On the undriven side of a robot's shoulder, a bearing carrier closes the opening through which the motor is fitted and lets the cables out through its middle. It seats in a recess 110 mm across and 6 mm deep, around an 87 mm square opening with 28.5 mm corners; eight M3 threads lie on a 101 mm circle, 12° either side of each square axis. From that seat outward come a lip seal for a 90 mm shaft at 9 to 13 mm, then an 85 × 110 × 13 ball bearing at 14 to 27 mm, both housed in the swinging arm, whose bore may lie 0.3 mm off centre. An acetal cable liner, 78.1 mm outside, is pressed in from the motor's side and has a 0.4 mm bead, 3 mm long, at its outer end. The bearing load is 550 N, coolant must stay out, and we build 400 a year.

The carrier needs a hard-wearing seal track on a thin wall, so I turn it from C45, induction-harden the 90 mm track to at least 45 HRC, and then grind the running surfaces. C45 as turned has about 200 HB, under 20 HRC, and a lip seal's track should have about 45 HRC, or the lip wears a groove and coolant gets past. The hard layer is 1 mm deep after grinding, and the wall there is 6 mm, so the bore stays soft enough to turn. It is finished after the hardening too, as the heat moves a thin ring a little.

The flange is 108 mm across and 4 mm thick. It has 1 mm of room all round in the recess, and its 3.6 mm holes let it shift 0.3 mm on the M3 screws. The fitter centres it from the arm's bore and then tightens it, so the two castings need not be bored in line.

An O-ring groove follows the square opening, 1.7 mm outside its edge, because a round groove clear of the corners would run into the screws. The 90 mm seal track steps down to the 85 mm bearing seat, and that step is the bearing's shoulder.

The 78 mm bore grips the liner by 0.1 mm. A rebate 0.5 mm deep at the mouth catches the bead, so the liner stays if the press fit relaxes.

The part in CadQuery (millimetres):

```python
"""J2 sleeve, of C45; its seal track is induction-hardened to at least 45 HRC, 1 mm deep, before it is ground."""

import math
import cadquery as cq

TIGHT = 0.02  # added to the journal's diameter, for a press fit in the bearing's inner ring
LEAD = 0.5  # lead-in chamfer
GROOVE_W = 2
GROOVE_DEPTH = 1.15
LINER_D = 78.1
BEAD_REBATE = (0.5, 3.5)
BEARING = (85, 110, 13)
TRACK = 90
SLEEVE_PCD = 101
WINDOW = (87, 28.5)
SLEEVE_SEAT = 67
SLEEVE_T = 4
SLEEVE_END = 94
SLEEVE_RING = 1.7
SLEEVE_ANGLES, SLEEVE_HOLE, SLEEVE_FLOAT = [side + way for side in range(0, 360, 90) for way in (-12, 12)], 3.6, 1


def broken(points):
    """A half section whose corners (radius, z, chamfer) are broken."""
    out = []
    for before, here, after in zip(points[-1:] + points, points, points[1:] + points[:1]):
        if len(here) == 2:
            out.append(here)
            continue
        for other in (before, after):
            part = here[2] / math.dist(here[:2], other[:2])
            out.append((here[0] + (other[0] - here[0]) * part, here[1] + (other[1] - here[1]) * part))
    return out


def square_groove(side, r):
    """For an O-ring that runs round a square."""
    straight = side - 2 * r
    outer, inner = (
        cq.Workplane("XY").rect(straight, straight).offset2D(r + way * GROOVE_W / 2).extrude(GROOVE_DEPTH)
        for way in (1, -1)
    )
    return outer.cut(inner)


journal, rim, inner = (BEARING[0] + TIGHT) / 2, BEARING[1] / 2 - SLEEVE_FLOAT, round(LINER_D) / 2
track, seat, end = TRACK / 2, SLEEVE_END - BEARING[2] - SLEEVE_SEAT, SLEEVE_END - SLEEVE_SEAT
mouth, ledge = inner + BEAD_REBATE[0], end - BEAD_REBATE[1]
section = broken([
    (inner, 0, LEAD),
    (rim, 0, 0.3),
    (rim, SLEEVE_T, 0.2),
    (track, SLEEVE_T, 0.7),
    (track, seat, LEAD),
    (journal, seat, 0.3),
    (journal, end, LEAD),
    (mouth, end, LEAD),
    (mouth, ledge),
    (inner, ledge),
])

sleeve = cq.Workplane("XZ").polyline(section).close().revolve(360, (0, 0, 0), (0, 1, 0))

# The side and the corner radius of the square that the sleeve's O-ring runs round.
side, r = WINDOW
sleeve = sleeve.cut(square_groove(side + 2 * SLEEVE_RING, r + SLEEVE_RING))

holes = (
    cq.Workplane("XY")
    .pushPoints([
        (SLEEVE_PCD / 2 * math.cos(math.radians(a)), SLEEVE_PCD / 2 * math.sin(math.radians(a)))
        for a in SLEEVE_ANGLES
    ])
    .circle(SLEEVE_HOLE / 2)
    .extrude(SLEEVE_T)
)

result = sleeve.cut(holes)
```
